The fixed core of a direct-drive rotor motor: it holds the wound stator outside and the shaft's two bearings inside, and stands on the motor mount.

Heights are from the mount's top face, on the rotor axis.
- Mount: floor 3 mm thick with a 34 mm hole; four M4 screws come up through it on a 23.5 mm radius.
- Bearings: 28 mm outside, 8 mm wide. The lower starts at −3 mm, the upper ends at 26 mm. Both are bonded in.
- Stator: bore 36 mm, 12 mm high, underside at 10 mm, bonded on.
- Motor leads pass 30 mm from the axis; stay inside them.
- Lift 100 N upward on the shaft, which pulls on the lower bearing's inner ring; torque 4 N m.

Quantity: 600 a year. Runs warm, outdoors.

All the faces that matter are round and must share one axis, or the air gap and bearings suffer. So this is a turned part, 29 mm long, in 6061-T6, which is light and carries the stator's heat to the mount.

Outside, from below: a 33.94 mm spigot centres it in the mount; a 56 mm flange, 6 mm thick, takes the four M4 threads and stays inside the leads; a 39 mm step sets the stator's height; above it the 35.96 mm seat leaves room for adhesive. The bond carries 4 N m at 18 mm radius, 222 N over 1,357 mm², only 0.16 MPa.

Inside, each end has a 28.02 mm bearing seat, 8 mm deep, with a 24 mm bore between. The shoulder above the lower bearing stops it moving up, so lift goes into metal and not into the adhesive. The thinnest wall is 2.5 mm, between each M4 thread and the flange's rim; round the lower bearing it is 2.96 mm. Small chamfers lead the bearings in.

The part in CadQuery (millimetres):

```python
"""Stator hub. The mount's top face is at z = 9, so z here is 9 mm more than the brief's heights."""

import cadquery as cq

LEAD_IN = 0.4
MOUNT_TOP = 9
MOUNT_FLOOR = 3
BEARING_D = 28
BEARING_W = 8
HUB_LOW, HUB_TOP = MOUNT_TOP - MOUNT_FLOOR, 35  # stator hub
HUB_SPIGOT, HUB_FLANGE, HUB_FLANGE_Z, HUB_STEP, HUB_SEAT, HUB_BORE, HUB_SCREW_R = 34, 56, 15, 39, 36, 24, 23.5
STATOR_Z = 19

HUB_OUTSIDE = [(HUB_SPIGOT / 2 - 0.03 - LEAD_IN, HUB_LOW), (HUB_SPIGOT / 2 - 0.03, HUB_LOW + LEAD_IN), (HUB_SPIGOT / 2 - 0.03, MOUNT_TOP), (HUB_FLANGE / 2, MOUNT_TOP),
               (HUB_FLANGE / 2, HUB_FLANGE_Z), (HUB_STEP / 2, HUB_FLANGE_Z), (HUB_STEP / 2, STATOR_Z), (HUB_SEAT / 2 - 0.02, STATOR_Z),
               (HUB_SEAT / 2 - 0.02, HUB_TOP - LEAD_IN), (HUB_SEAT / 2 - 0.02 - LEAD_IN, HUB_TOP)]
SEAT_R = (BEARING_D + 0.02) / 2  # play for the retaining compound
HUB_INSIDE = [(BEARING_D / 2 + LEAD_IN, HUB_TOP), (SEAT_R, HUB_TOP - LEAD_IN), (SEAT_R, HUB_TOP - BEARING_W), (HUB_BORE / 2, HUB_TOP - BEARING_W),
              (HUB_BORE / 2, HUB_LOW + BEARING_W), (SEAT_R, HUB_LOW + BEARING_W), (SEAT_R, HUB_LOW + LEAD_IN), (BEARING_D / 2 + LEAD_IN, HUB_LOW)]

hub = cq.Workplane("XZ").polyline(HUB_OUTSIDE + HUB_INSIDE).close().revolve(360, (0, 0, 0), (0, 1, 0))
screw_holes = (
    cq.Workplane("XY", origin=(0, 0, MOUNT_TOP))
    .polarArray(HUB_SCREW_R, 45, 360, 4)
    .circle(4 / 2)
    .extrude(HUB_FLANGE_Z - MOUNT_TOP)
)

result = hub.cut(screw_holes)
```
